What we need here is the front plate of a spring balancer. It closes an iron can and takes the full push of the springs. Measure from the can's front face, outward positive.

The can has a 284 spigot, 4 high, and eight M12 threads at (±96, ±134) and (±134, ±96); its flange is an octagon 320 across, a square with 70 mm x 45° corners. Three nested springs of 234, 183 and 140 mean diameter bear on the plate's inside at +5, with 27 kN in all, cycling with every lift. A bronze guide bush for the 50 mm rod is pressed in from inside: 64 outside, with a 92 collar that rests at +5. The collar has a 5 mm grease hole, 37 mm off the axis, which must be fed by an M8 nipple from outside. It works outdoors in brick dust. 400 a year.

I mill this from 25 mm S235 plate, because the flat blank already has the shape and the bores must be true to each other.

A 284 recess, 5 deep, fits over the can's spigot and leaves 20 mm behind the springs. Across the middle, half the load is 13.5 kN. The screws act 115 mm from that line and the springs about 62, so the moment is 13.5 x 53 = 716 N m. With the bush and grease holes taken out, 248 x 20² / 6 gives 43 MPa, safe for repeated lifts.

The outline is the flange's octagon with 20 mm corner radii. Screw heads sink 13 mm into counterbores and stay out of the way of knocks. The M8 grease thread goes right through at 40 mm from the axis, where it overlaps the collar's hole. Four 8 mm holes at ±115 bolt the plate to its fixture, so one clamping reaches all of one side.

The part in FreeCAD (millimetres):

```python
"""Balancer plate."""

import FreeCAD as App
import Part
from FreeCAD import Vector

CLEARANCE = {3: 3.4, 4: 4.5, 5: 5.5, 6: 6.6, 8: 9, 10: 11, 12: 13.5, 16: 17.5, 20: 22}
COUNTERBORE = {5: 10, 6: 11, 8: 15, 10: 18, 12: 20, 16: 26, 20: 33}


def grid(xs, ys):
    return [(x, y) for x in xs for y in ys]


def both(size):
    return -size, size


def octagon(across, corner):
    a, b = across / 2, across / 2 - corner
    return [(a, -b), (a, b), (b, a), (-b, a), (-a, b), (-a, -b), (-b, -a), (b, -a)]


LEAD_IN = 0.5
TOOLING = 8  # holes by which the plate is screwed to its fixture
NIPPLE = 8
CAN_FLANGE = 320
CAN_CORNER = 70
CAN_PILOT = 284
CAN_FIXINGS = grid(both(96), both(134)) + grid(both(134), both(96))
END_PLATE_T = 25


def slab(corners, height):
    points = [Vector(x, y, 0) for x, y in corners]
    return Part.Face(Part.makePolygon(points + points[:1])).extrude(Vector(0, 0, height))


def bore(piece, d, z0, z1, at=((0, 0),)):
    for x, y in at:
        piece = piece.cut(Part.makeCylinder(d / 2, z1 - z0, Vector(x, y, z0)))
    return piece


def seat(piece, d, z0, z1):
    """A machined bore up from z0, with a lead-in at its mouth."""
    r = d / 2
    section = Part.makePolygon([
        Vector(0, 0, z0),
        Vector(r + LEAD_IN, 0, z0),
        Vector(r, 0, z0 + LEAD_IN),
        Vector(r, 0, z1),
        Vector(0, 0, z1),
        Vector(0, 0, z0),
    ])
    return piece.cut(Part.Face(section).revolve(Vector(0, 0, 0), Vector(0, 0, 1), 360))


plate = slab(octagon(CAN_FLANGE, CAN_CORNER), END_PLATE_T)
plate = plate.makeFillet(20, [e for e in plate.Edges if e.BoundBox.ZLength > END_PLATE_T / 2])

plate = seat(plate, CAN_PILOT, 0, 5)
plate = seat(plate, 64, 5, END_PLATE_T + 0.5)

plate = bore(plate, TOOLING, -1, END_PLATE_T + 1, grid(both(115), both(115)))
plate = bore(plate, CLEARANCE[12], -1, END_PLATE_T + 1, CAN_FIXINGS)
plate = bore(plate, COUNTERBORE[12], END_PLATE_T - 13, END_PLATE_T + 1, CAN_FIXINGS)
plate = bore(plate, NIPPLE, 1, END_PLATE_T + 1, [(40, 0)])

result = plate
Part.show(result)
```
